A motor and rotor of 0.14 kg together float on three of these and spin at 6,000 rpm. With 30,000 machines a year, 90,000 are needed.

- Each sits in a 10 mm hole in a plastic deck 2 mm thick and is pushed in by hand from below.
- A boss, 5.8 mm across at its lower end and 6.0 mm at the upper, passes through it. The boss's shoulder, 7.6 mm across, and a 12 mm washer below enclose it with 10.2 mm between them, centred on the deck.
- The sideways critical speed should stay below 3,000 rpm, so that the drive runs well above it: at most 4.6 N/mm sideways for each piece.
- Stiffness should hardly change between 4 and 40 °C.
- It meets splashes of soap and 70% ethanol.

Low stiffness in so small a room needs both a soft rubber and a thin section. Silicone of 30 Shore A is soft and stays so in a cold room.

The piece is hollow inside. At the deck its wall is only 0.8 mm thick, and about 1.2 mm of air surrounds the boss, so the rubber bends before it is crushed. The estimate is 3 N/mm sideways: √(3 x 3,000 / 0.14) / 2π = 40 Hz, or 2,400 rpm. This is to be tested.

A groove 2 mm wide and 10 mm across takes the deck, between flanges of 12.6 mm that fold through the hole. The free length is 11 mm, so each end is squeezed by 0.4 mm and cannot rattle. Both halves are alike, and it can be fitted either way up.

It is compression moulded round a core pin; the soft rubber stretches enough to strip off.

The part in OpenSCAD (millimetres):

```openscad
// Isolator.

$fn = 96;

WALL = 2;
SMALL_SCREW = [2.9, 9.5];
MOUNT_HOLE = 10;
ISOLATOR_HALF = 5.5;
ISOLATOR = [
    [MOUNT_HOLE / 2, WALL / 2], [6.3, WALL / 2], [6.3, 2], [5, 2.2], [5, 3.8], [3.8, 4.8], [3.8, ISOLATOR_HALF],
    [SMALL_SCREW[0], ISOLATOR_HALF], [SMALL_SCREW[0], 4.5], [4.2, 3.4]
];  // its upper half
profile = concat(
    ISOLATOR,
    [for (i = [len(ISOLATOR) - 1 : -1 : 0]) [ISOLATOR[i][0], -ISOLATOR[i][1]]]
);

rotate_extrude()
    polygon(profile);
```
